Please design the seat between a welded steel beam and the linear rails of a robot's traverse. The beam is a hollow section with an 8 mm top wall, flat to 88 mm either side of its middle. Each rail's centre line lies 70 mm from that middle.

The rail is 20 mm wide and 1,800 mm long. Its M5 screws are 60 mm apart, the first 30 mm from the end, and stand 11 mm out of its underside. They must also hold in the beam's wall. The guide blocks are 44 mm wide, and their undersides run 4.5 mm above the rail's underside. In a hard stop a block loads the rail with about 2 kN, up or down and also sideways, and the rail must be held straight.

The mill reaches half a rail's length in one clamping, so two seats butt under each rail. Yearly need: 1,200.

A hollow section is not straight enough for a profile rail, and welding bends it further. The pad therefore gives metal that can be milled after it is welded on. S235 flat bar, 30 x 8 mm, welds to the beam and is simply sawn to 900 mm, half a rail, to match the two clampings.

Milling takes the seat down to 5 mm and leaves a shoulder 5 mm wide and 3 mm high. The rail is pushed against it, so its straightness comes from the mill. At 3 mm the shoulder passes 1.5 mm under the guide blocks.

The 5 mm seat leaves 6 mm of each M5 screw in the beam's 8 mm wall. Fifteen 5.5 mm clearance holes follow the rail's 60 mm pitch. They are drilled on the welded beam.

The part in CadQuery (millimetres):

```python
"""Rail pad."""

import cadquery as cq

CLEARANCE = {3: 3.4, 4: 4.5, 5: 5.5, 6: 6.6, 8: 9, 12: 13.5}
RAIL_PITCH = 60
RAIL_X = (-285, 1515)
PAD, PAD_SHOULDER = (30, 5), 3  # the seats and shoulders of both rails are milled together on the welded beam
PAD_LENGTHS = 2  # each pad is butted from two lengths, one for each clamping of the beam on the mill
RAIL_BOLT_SIZE, RAIL_BOLT_COUNT = 5, 30
RAIL_EDGE = -10


def make_rail_pad():
    """A flat bar round its own middle, with a seat that ends at a shoulder."""
    length = (RAIL_X[1] - RAIL_X[0]) / PAD_LENGTHS
    width, seat = PAD
    top = seat + PAD_SHOULDER
    return (
        cq.Workplane("YZ")
        .polyline([
            (-width / 2, 0),
            (width / 2, 0),
            (width / 2, seat),
            (RAIL_EDGE, seat),
            (RAIL_EDGE, top),
            (-width / 2, top),
        ])
        .close()
        .extrude(length / 2, both=True)
        .copyWorkplane(cq.Workplane("XY"))
        .rarray(RAIL_PITCH, 1, RAIL_BOLT_COUNT // PAD_LENGTHS, 1)
        .circle(CLEARANCE[RAIL_BOLT_SIZE] / 2)
        .extrude(top, combine="cut")
    )


result = make_rail_pad()
```
